Two of these panels, one on each side, filter the water leaving a pool robot's polypropylene debris basket, and they must hold back particles over 0.2 mm. Each covers two windows in a flat side wall. From the lower window's bottom front corner, the lower window is 46 mm high, 60 mm long at its foot and 71 at its top; above a 4 mm bar, the upper one is 50 mm high and 72 to 83 mm long. The front edges are nearly upright and the rear edges lean back. The wall stays flat for at least 5 mm beyond the windows. Water flows outward, and a clogged panel may see 10 kPa, or 39 N on the upper window. Owners rinse it with a hose. The yearly need is 40,000.

One sheet spans both windows, so the bar between them supports it and there is only one piece to place. It is a 180 µm weave of polypropylene, the basket's own material, so it can be welded to the wall without glue.

The outline is a plain trapezium: 108 mm high, 67 mm long at the foot and 92 at the top. It overlaps the windows by 4 mm all round, which gives a continuous weld and still stays on the flat of the wall. The sheet goes on the inside, where the flow presses it against the frame and does not peel the weld.

With straight edges and no holes it is cut from the roll on a steel-rule die. The weave is 0.5 mm thick and the same on both faces, so one die serves both sides of the basket.

The model, in CadQuery:

```python
"""Side mesh. x runs to the rear and y up; the lower window's bottom front corner is at (-97.2, 42)."""

import cadquery as cq

BASKET_Z = (32, 152)
BASKET_FOOT, BASKET_TOP = (103, -111, -24), (106, -113, 1.5)  # half width, front, rear
MESH_T = 0.5
MESH_ROWS = ((42, 88), (92, 142))


def basket_at(z):
    return [a + (b - a) * (z - BASKET_Z[0]) / (BASKET_Z[1] - BASKET_Z[0]) for a, b in zip(BASKET_FOOT, BASKET_TOP)]


def side_pane(z0, z1):
    return [(basket_at(z0)[1] + 14, z0), (basket_at(z0)[2] - 15, z0), (basket_at(z1)[2] - 15, z1), (basket_at(z1)[1] + 14, z1)]


def mesh_outline():
    """The side mesh, a little larger than its windows."""
    low, high = MESH_ROWS[0][0] - 4, MESH_ROWS[1][1] + 4
    return [(y + way * 4, z) for (y, z), way in zip(side_pane(low, high), (-1, 1, 1, -1))]


corners = mesh_outline()

result = cq.Workplane("XY").polyline(corners).close().extrude(MESH_T)
```
